Around the right side of a granite table runs a sheet steel skirt, and the gap between them swallows screws and styli. Close it from above with one piece, level with the skirt's finished top. 150 a year, painted together with the skirt.

Seen from above the skirt is a U: 1,748 mm long outside, with arms 176 long and outer corners of R9.5. Its sheet is 1.5 mm and its top edge stops 1.5 mm below the finished top. The granite stands 14 mm inside the skirt's outer faces on all three sides, and its upright corners are bevelled 2 mm. It must not be touched, since the table is set level on its own mounts, but the remaining gap should be 3 mm at most. The only load is a hand or a dropped tool.

The strip has to follow a U with rounded corners. A flange folded inward from the skirt would have to turn round those corners, so the ledge is a separate flat piece, laser cut from 1.5 mm DC01. It is welded onto the skirt's top edge and ground flush before painting.

The thickness equals the step left for it, which brings the surface level with the finished top. The outside repeats the skirt's outline, R9.5 corners included, so the ground joint disappears under the powder.

It is 12 mm wide. With the granite 14 mm in, 2 mm stay open along all three sides: enough to keep clear of the table, too little for all but the smallest screws. The inside corners have R4. With R2, 3.4 mm would stay open across the granite's bevels, 0.4 mm over the limit; R4 leaves 2.6 mm there and still 2 mm at the bevels' edges. No bends or holes are needed.

The part in OpenSCAD (millimetres):

```openscad
// Skirt ledge. Welded on and ground flush: a folded flange could not turn round the skirt's corners. z = 0 is the finished top

$fn = 96;

SHEET = 1.5;
SKIRT_END = 874;
SKIRT_RIGHT = 609;
SKIRT_SEAM = 433;
SKIRT_LEDGE = 12;
SKIRT_CORNER = 8;

module oblong(us, vs, radius) {
    offset(r = radius)
        offset(delta = -radius)
            translate([us[0], vs[0]])
                square([us[1] - us[0], vs[1] - vs[0]]);
}

// Square at the seam, rounded at the two right corners
module skirt_outline() {
    r = SKIRT_CORNER + SHEET;
    hull() {
        translate([SKIRT_SEAM, -SKIRT_END])
            square([SKIRT_RIGHT - SKIRT_SEAM - r, 2 * SKIRT_END]);
        for (side = [-1, 1])
            translate([SKIRT_RIGHT - r, side * (SKIRT_END - r)])
                circle(r);
    }
}

module ledge() {
    inner_end = SKIRT_END - SKIRT_LEDGE;
    translate([0, 0, -SHEET])
        linear_extrude(SHEET)
            difference() {
                skirt_outline();
                oblong([0, SKIRT_RIGHT - SKIRT_LEDGE], [-inner_end, inner_end], 4);  // R4 follows the granite's bevels
            }
}

ledge();
```
